Design the support for one lithium pack on a field robot. The pack measures 76 × 230 × 150 mm high, weighs 4.3 kg, has 5 mm rounded edges, and is lifted in and out from above. It hangs between two parallel rails, 38.1 mm square, with centres 123.9 mm apart. From the middle of the rails' top faces, holes for vertical M8 bolts lie at 140 mm fore and aft on each rail. Without its handle and power socket, the pack may stand at most 15 mm above the rail tops. A bought spring plunger, clinched into an 8.5 mm hole at the front end, puts a 6 mm pin into the pack 50 mm above its base. Allow 3 g over bumps, with rain and mud. 200 are needed yearly.

One bent strip does the whole job: a floor, two upright ends, and wings that turn outward and lie on the rails. It is 3 mm 5052 aluminium, laser-cut, bent and powder coated.

The strip is 72 mm wide and hangs between the rails with about 7 mm to spare on each side. On top of the rails the wings widen to 152 mm and take the four bolts. The ends stand 231 mm apart inside, for the 230 mm pack. Low side walls, 22 mm high and 78 mm apart inside, keep the pack from sliding sideways. The 3 mm inside bends clear its rounded edges.

At 3 g the pack pulls with 127 N, or 32 N on each wing. At a 26 mm arm that gives under 20 MPa.

The pack's top ends 6 mm above the rails. The plunger's 8.5 mm hole is 53 mm above the cradle's underside, which puts the pin 50 mm above the pack's base.

The part in CadQuery (millimetres):

```python
"""Battery cradle. Hangs between a pair of rails by two cross flanges.

The origin is the middle of the floor's underside, 147 mm below the rails' top faces. The front end is at -Y.
"""

import cadquery as cq

TUBE = 38.1
DECK = 588  # height above the ground of the wheel forks' top plates, which lie on the rails
FORK_W = 162  # over the outer sides of the two rails
RAIL_X = (FORK_W - TUBE) / 2  # from the cradle's middle to the centre of each rail
SHEET = 3
FORK_T = 4
RAIL_TOP = DECK - FORK_T
CLEAR = {3: 3.4, 3.5: 4.2, 4: 4.5, 5: 5.5, 6: 6.6, 8: 9}  # ISO 273 clearance holes
PACK = (76, 230, 150)
CRADLE_Z = 437
CRADLE_W = 72
CRADLE_BOLT_Y = 140
PACK_KNOB_Z = 490
CRADLE_END = PACK[1] / 2 + 0.5
LATCH_HOLE = 8.5

rise, wing = RAIL_TOP - CRADLE_Z - SHEET, RAIL_X + 14
top = rise + 2 * SHEET
neck = CRADLE_END + 4 * SHEET  # where the cross flange widens
tip = CRADLE_END + 42

# Half the floor, an end wall and the neck of its cross flange, as one bent strip
strip = (
    cq.Workplane("YZ")
    .lineTo(CRADLE_END - SHEET, 0)
    .tangentArcPoint((2 * SHEET, 2 * SHEET))
    .lineTo(CRADLE_END + SHEET, rise)
    .tangentArcPoint((SHEET, SHEET))
    .lineTo(neck, top - SHEET)
    .lineTo(neck, top)
    .lineTo(CRADLE_END + 2 * SHEET, top)
    .tangentArcPoint((-2 * SHEET, -2 * SHEET))
    .lineTo(CRADLE_END, 2 * SHEET)
    .tangentArcPoint((-SHEET, -SHEET))
    .lineTo(0, SHEET)
    .close()
    .extrude(CRADLE_W / 2, both=True)
)

wings = (
    cq.Workplane("XY", origin=(0, neck, top - SHEET))
    .box(2 * wing, tip - neck, SHEET, centered=(True, False, False))
    .edges("|Z")
    .fillet(4)
)

# Side flange, with half the floor beneath it
side = (
    cq.Workplane("XZ")
    .lineTo(CRADLE_W / 2, 0)
    .tangentArcPoint((2 * SHEET, 2 * SHEET))
    .lineTo(CRADLE_W / 2 + 2 * SHEET, 22)
    .lineTo(CRADLE_W / 2 + SHEET, 22)
    .lineTo(CRADLE_W / 2 + SHEET, 2 * SHEET)
    .tangentArcPoint((-SHEET, -SHEET))
    .lineTo(0, SHEET)
    .close()
    .extrude((PACK[1] - 30) / 2, both=True)
    .edges("|X")
    .edges(">Z")
    .fillet(5)
)

bolt_holes = (
    cq.Workplane("XY")
    .rarray(2 * RAIL_X, 2 * CRADLE_BOLT_Y, 2, 2)
    .circle(CLEAR[8] / 2)
    .extrude(top)
)

latch_hole = (
    cq.Workplane("XZ", origin=(0, -CRADLE_END, PACK_KNOB_Z - CRADLE_Z))
    .circle(LATCH_HOLE / 2)
    .extrude(SHEET)
)

cradle = (
    strip.union(wings)
    .edges("|Z")
    .filter(lambda e: abs(e.Center().x) < RAIL_X and e.Center().y > CRADLE_END + 2 * SHEET)
    .fillet(5)  # inner corners between neck and wings
    .mirror("XZ", union=True)
    .union(side.mirror("YZ", union=True))
    .cut(bolt_holes)
    .cut(latch_hole)
)

result = cradle
```
